- Carries a small computer, with a second board stacked on it, on the round top bar of a walking frame.
- Datum: the bar's axis, with x along the bar, y to the rear and z toward the boards. The bar is 25.4 mm across and has no holes here.
- Computer: 85 x 56 mm, centred at y = 4. It has 2.7 mm holes at x = -39 and 19, y = -20.5 and 28.5.
- M2.5 threaded standoffs stand on the computer over those holes.
- A memory-card holder hangs 1.3 mm below the computer at x = -45 to -32.
- Load: under 150 g of boards, plus plugs pushed in by hand. The stack is set at 28° round the bar and must stay there.
- Dry indoor air.
- One a year.

The bar has no holes here, so the cradle has to grip it from outside. A keel 73 mm long and 23 mm wide is hollowed to the bar's radius and reaches down to 8 mm above its axis. The length stops the stack from rocking, and the tilt can be set before tightening.

Two 2.5 mm cable ties hold it. They drop through slots of 3.7 x 2.4 mm on both sides of the keel and cross over the plate, under the computer.

The plate has the computer's outline and is 2.2 mm thick, with 1.5 mm left over the bar's crown. Four posts, 6.5 mm across and 2.3 mm high, lift the computer. That clears the 1 mm ties by 1.3 mm and the card holder by 1 mm. The posts have 2.9 mm through-holes, so M2.5 screws come up from below into the standoffs and clamp cradle and computer together.

I have it sintered from PA12, which insulates and needs no tool for a single piece.

CAD program (FreeCAD, mm):

```python
"""Board cradle. The origin lies on the top bar's axis."""

import FreeCAD as App
import Part
from FreeCAD import Vector

TUBE_D = 25.4
TUBE_R = TUBE_D / 2
STACK_Y = 4
BOARD_L = 85
BOARD_W = 56
BOARD_CORNER = 3
BOARD_HOLES = [(x, y) for x in (-39, 19) for y in (-24.5, 24.5)]  # Raspberry Pi pattern, 58 x 49
CRADLE_LOW, CRADLE_TOP, COMPUTER_Z = 12, 14.2, 16.5  # above the bar's axis
CRADLE_KEEL, CRADLE_KEEL_L, CRADLE_KEEL_W, CRADLE_POST_D, CRADLE_HOLE = 8, 73, 23, 6.5, 2.9
CRADLE_TIES_X = (-21, 18)
TIE_SLOT_W = 3.7
TIE_SLOT_T = 2.4

plate = Part.makeBox(BOARD_L, BOARD_W, CRADLE_TOP - CRADLE_LOW,
                     Vector(-BOARD_L / 2, STACK_Y - BOARD_W / 2, CRADLE_LOW))
plate = plate.makeFillet(BOARD_CORNER, [e for e in plate.Edges if e.BoundBox.ZLength > 1])
keel = Part.makeBox(CRADLE_KEEL_L, CRADLE_KEEL_W, CRADLE_TOP - CRADLE_KEEL,
                    Vector(-CRADLE_KEEL_L / 2, -CRADLE_KEEL_W / 2, CRADLE_KEEL))
tube = Part.makeCylinder(TUBE_R, 2 * BOARD_L, Vector(-BOARD_L, 0, 0), Vector(1, 0, 0))
cradle = plate.fuse(keel).removeSplitter().cut(tube)

posts = []
holes = []
for x, y in BOARD_HOLES:
    posts.append(Part.makeCylinder(CRADLE_POST_D / 2, COMPUTER_Z - CRADLE_TOP, Vector(x, y + STACK_Y, CRADLE_TOP)))
    holes.append(Part.makeCylinder(CRADLE_HOLE / 2, COMPUTER_Z, Vector(x, y + STACK_Y, CRADLE_TOP - COMPUTER_Z / 2)))
cradle = cradle.multiFuse(posts).cut(holes)

slots = []  # slots for the ties
for x in CRADLE_TIES_X:
    for s in (-1, 1):
        y = s * (CRADLE_KEEL_W + TIE_SLOT_T) / 2
        slots.append(Part.makeBox(TIE_SLOT_W, TIE_SLOT_T, 2 * CRADLE_TOP,
                                  Vector(x - TIE_SLOT_W / 2, y - TIE_SLOT_T / 2, 0)))
cradle = cradle.cut(slots)

result = cradle.removeSplitter()
Part.show(result)
```
